A 50 mm ball screw turns inside a hollow rod at up to 1,875 rpm. Near the bottom of the stroke 1.1 m of it sticks out free beyond the nut, and it would whirl. Design what steadies its end.

The screw's tip carries a 6205 ball bearing, 25x52x15, fixed on the screw. Around it is the rod's drawn steel bore, 73.02 mm, not machined. The rod slides past at up to 500 mm/s over 1,160 mm including overrun and hardly turns. The piece has to stay on the bearing in both directions of travel. The leg leans, so about 40 N of the screw's weight rests on it when parked, besides the run-out, and there is little lubrication in there. We use 60 a year.

A free 50 mm screw of that length has its first whirling speed near 1,760 rpm, so the tip needs support but hardly any strength. The guide is a plain acetal sleeve: it slides on bare steel with little grease and does not score the tube.

It is 72.5 mm across, 0.52 mm less than the bore, which leaves room for the drawn tube's tolerance and the plastic's growth. Its length is 31 mm, with 2 mm chamfers at both ends so that it rides over small steps.

The bearing's seat is 0.08 mm under 52 mm, for a press fit in soft material. A lip with a 46 mm hole stops the bearing on one side, and a groove for a 52 mm circlip holds it on the other, so the guide can't be dragged off whichever way the rod moves. Outside and seat are turned in one chucking to run true.

The part in CadQuery (millimetres):

```python
"""Tip guide. Rides in the rod's bore and steadies the screw's free end; a circlip keeps it on its bearing."""

import cadquery as cq

BREAK = 0.5
CLIP_GROOVE = 2.15
SMALL_SEAT = 52
SMALL_W = 15
TIP_D = 72.5
TIP_GROOVE = 55

seat, end = SMALL_SEAT - 0.08, SMALL_W + 8

guide = (
    cq.Workplane("XY", origin=(0, 0, -8))
    .circle(TIP_D / 2)
    .extrude(end + 8)
    .faces("<Z or >Z")
    .edges()
    .chamfer(2)
    .faces(">Z")
    .workplane(origin=(0, 0, end))
    .cboreHole(46, seat, end)
)
guide = guide.faces(">Z").edges(cq.selectors.RadiusNthSelector(0)).chamfer(BREAK)
guide = guide.faces("<Z").edges(cq.selectors.RadiusNthSelector(0)).chamfer(BREAK)

groove = cq.Workplane("XY", origin=(0, 0, SMALL_W)).circle(TIP_GROOVE / 2).extrude(CLIP_GROOVE)

result = guide.cut(groove)
```
